A child closes the side of a toy gearbox with this piece and then hangs the running gear on it. Datum: output axis on the plate's inner face; x rearward, y up, z outward. Millimetres.

1. The gearbox case has three holes, 2.4 across and at least 2.5 deep, at (±10.5, −9.2) and (2.6, 19.2). The one at (−10.5, −9.2) is round; the other two are slots 2.7 long that point at it, and take up the two mouldings' unlike shrinkage.
2. A hub 6.4 across turns through the datum; its 8.4 flange must be kept in.
3. Covers lie against x = ±19.5. Each has a groove 1.3 wide, 1.1 deep and 40.7 long about y 9.75, from z −0.1 to 1.2. At y −6.5 and 24.5 are windows 4.5 high, each with a sprung rail 1.1 thick outside z 1.2.
4. Links stand on the outer face at z 2.4. Their 3.54 pins enter 4.4 deep at (±14.2, 22.2) and (±11.2, 26.6). Case recesses there and at (±15.6, −5) are 6.2 across, 3 deep.
5. Pulling off a link loads the plate with up to 60 N.
6. Hand assembly, many times over. 200,000 a year.

The 60 N pull decides how this plate is held. Snap hooks alone would have to give way at a hand's push, so a tongue 1.1 thick and 1 high runs 39.7 mm along the front and rear edges and stands in the cover's groove with 0.1 a side. It takes the pull. Four tabs carry small hooks that reach 0.4 over the sprung rails and only keep the covers on.

Three pegs locate the plate on the case. The pin holes sit in bosses 5.8 across and 3 deep, because 2.4 mm of plate alone wouldn't guide a pin. Each hole grips on a 0.8 mm land, 0.04 tight, and is relieved beyond it, so the fit stays elastic. The hub passes with 0.2 all round, while its flange can't.

Two further bossed holes take pins as well. Two plain ones, at (±7.4, 9.2), end at the case's face, so a pin enters them only 2.4 deep, and a link's pin, which needs 4.4, doesn't go home there. The top edge has a bump and a round notch. It is moulded in ABS, which is stiff enough for the plate and springy enough for the tight pin holes and pegs. The hooks needn't spring: the covers' rails do.

The part in CadQuery (millimetres):

```python
"""Right plate. Three pegs locate it on the case, its tongues hold it in the covers, and a hook on each tab clicks over a cover's rail."""

import math
import cadquery as cq

DEEP_DRAFT = 0.6  # degrees, in the pin holes
DEEP_SLOPE = math.tan(math.radians(DEEP_DRAFT))
WALL = 1.4
LEAD_IN = 0.3
SLIP = 0.1  # clearance where one piece only lies in another
PLAY = 0.2  # running clearance
PIN_FIT = 0.04  # interference of the pins
PEG_FIT = 0.03  # of moulded pegs and sockets
LAND = 0.6
HOLE_D = 3.5  # the kit's pin hole
BOSS_D = 5.8
BODY_HALF_L = 19.5
BODY_BOTTOM = -12
BODY_TOP = 31.5
PLATE_T = 2.4
PLATE_BOSS_H = 3
PLATE_LAND = 0.8
PLATE_BUMP = (-9.5, 31.5)
PLATE_BUMP_R = 3
PLATE_NOTCH = (-1.5, 34)
PLATE_NOTCH_R = 5.5
HOLE_LINK_LOW = (14.2, 22.2)
HOLE_LINK_HIGH = (11.2, 26.6)
HOLE_MIDDLE = (7.4, 9.2)
HOLE_FOOT = (15.6, -5)
TAB_LEVELS = (-6.5, 24.5)
TAB_W = 4.5
TAB_T = 1.1
TAB_L = 2.5
TAB_HOOK_W = 2.4
TAB_BARB = 0.4
HOOK_LEVELS = (TAB_LEVELS[0] + 1, TAB_LEVELS[1] - 1)
PLATE_PEG = (2.4, 2.5)  # into the case's posts
COVER_LEDGE = 1.1
GROOVE_LEVEL = (BODY_TOP + BODY_BOTTOM) / 2
GROOVE_L = BODY_TOP - BODY_BOTTOM - 2 * WALL
TONGUE_L = GROOVE_L - 1
TONGUE_H = COVER_LEDGE - SLIP
HUB_D = 6.4
CASE_POSTS = [(-10.5, -9.2), (10.5, -9.2), (2.6, 19.2)]


def both_ends(*places):
    """Each place at the rear and at the front."""
    return [(end * y, z) for y, z in places for end in (1, -1)]


def peg(hole_d, length):
    """Stands on z = 0; it grips on the land at its root."""
    root = (hole_d + PEG_FIT) / 2
    tip = (hole_d - SLIP) / 2
    profile = [(0, 0), (root, 0), (root, LEAD_IN + LAND), (tip, length - LEAD_IN), (tip - LEAD_IN, length), (0, length)]
    return cq.Workplane("XZ").polyline(profile).close().revolve(360, (0, 0), (0, 1))


def pin_profile(below, above, land):
    """Radius and height along a pin hole: relieved and drafted both ways from its land at z = 0, with a lead-in on top."""
    radius, relief, run = HOLE_D / 2, (HOLE_D + PIN_FIT) / 2, land / 2 + LEAD_IN
    mouth = relief + (above - run) * DEEP_SLOPE
    return [(0, -below), (relief + (below - run) * DEEP_SLOPE, -below), (relief, -run), (radius, -land / 2), (radius, land / 2), (relief, run),
            (mouth, above - LEAD_IN), (mouth + LEAD_IN, above), (0, above)]


def pin_hole(below, above, land=LAND):
    """The room of a pin hole."""
    return cq.Workplane("XZ").polyline(pin_profile(below, above, land)).close().revolve(360, (0, 0), (0, 1))


catch, crest = COVER_LEDGE + SLIP, TAB_T + SLIP + TAB_BARB
hook = (
    cq.Workplane("XZ")
    .polyline([(catch, TAB_T), (TAB_L, TAB_T), (catch + 0.2, crest), (catch, crest)])
    .close()
    .extrude(TAB_HOOK_W / 2, both=True)
)

bump = cq.Workplane("XY").center(*PLATE_BUMP).circle(PLATE_BUMP_R).extrude(PLATE_T)
notch = cq.Workplane("XY").center(*PLATE_NOTCH).circle(PLATE_NOTCH_R).extrude(PLATE_T)
plate = (
    cq.Workplane("XY")
    .center(0, (BODY_TOP + BODY_BOTTOM) / 2)
    .rect(2 * BODY_HALF_L, BODY_TOP - BODY_BOTTOM)
    .extrude(PLATE_T)
    .edges("|Z")
    .fillet(0.6)
    .union(bump)
    .cut(notch)
    .edges("|Z")
    .filter(lambda e: e.Center().y > BODY_TOP - 0.1
            and (PLATE_NOTCH[0] < e.Center().x < BODY_HALF_L / 2 or -BODY_HALF_L + 2 < e.Center().x < PLATE_BUMP[0]))
    .fillet(1.5)
)

tabs = (
    cq.Workplane("XY")
    .pushPoints(both_ends(*((BODY_HALF_L, level) for level in TAB_LEVELS)))
    .rect(2 * TAB_L, TAB_W - SLIP)
    .extrude(TAB_T)
    .edges("|Z")
    .fillet(LEAD_IN)
)
tongues = (
    cq.Workplane("XY")
    .pushPoints(both_ends((BODY_HALF_L, GROOVE_LEVEL)))
    .rect(2 * TONGUE_H, TONGUE_L)
    .extrude(TAB_T)
    .edges("|Z")
    .fillet(LEAD_IN)
)
plate = plate.union(tabs).union(tongues)

for end in (1, -1):
    for level in HOOK_LEVELS:
        plate = plate.union(hook.rotate((0, 0, 0), (0, 0, 1), 90 - 90 * end).translate((end * BODY_HALF_L, level, 0)))

plate_peg = peg(*PLATE_PEG).rotate((0, 0, 0), (1, 0, 0), 180)
for y, z in CASE_POSTS:
    plate = plate.union(plate_peg.translate((y, z, 0)))

pin_places = both_ends(HOLE_LINK_LOW, HOLE_LINK_HIGH, HOLE_FOOT)
boss = cq.Workplane("XY").circle(BOSS_D / 2).extrude(-PLATE_BOSS_H)
for y, z in pin_places:
    plate = plate.union(boss.translate((y, z, 0)))

plate = (
    plate.faces(">Z")
    .workplane(origin=(0, 0, PLATE_T))
    .cskHole(HUB_D + 2 * PLAY, HUB_D + 2 * (PLAY + LEAD_IN), 90)  # clear of the hub
    .pushPoints(both_ends(HOLE_MIDDLE))
    .cskHole(HOLE_D, HOLE_D + 2 * LEAD_IN, 90)
)

plate_hole = pin_hole(PLATE_BOSS_H, PLATE_T, PLATE_LAND)
for y, z in pin_places:
    plate = plate.cut(plate_hole.translate((y, z, 0)))

result = plate
```
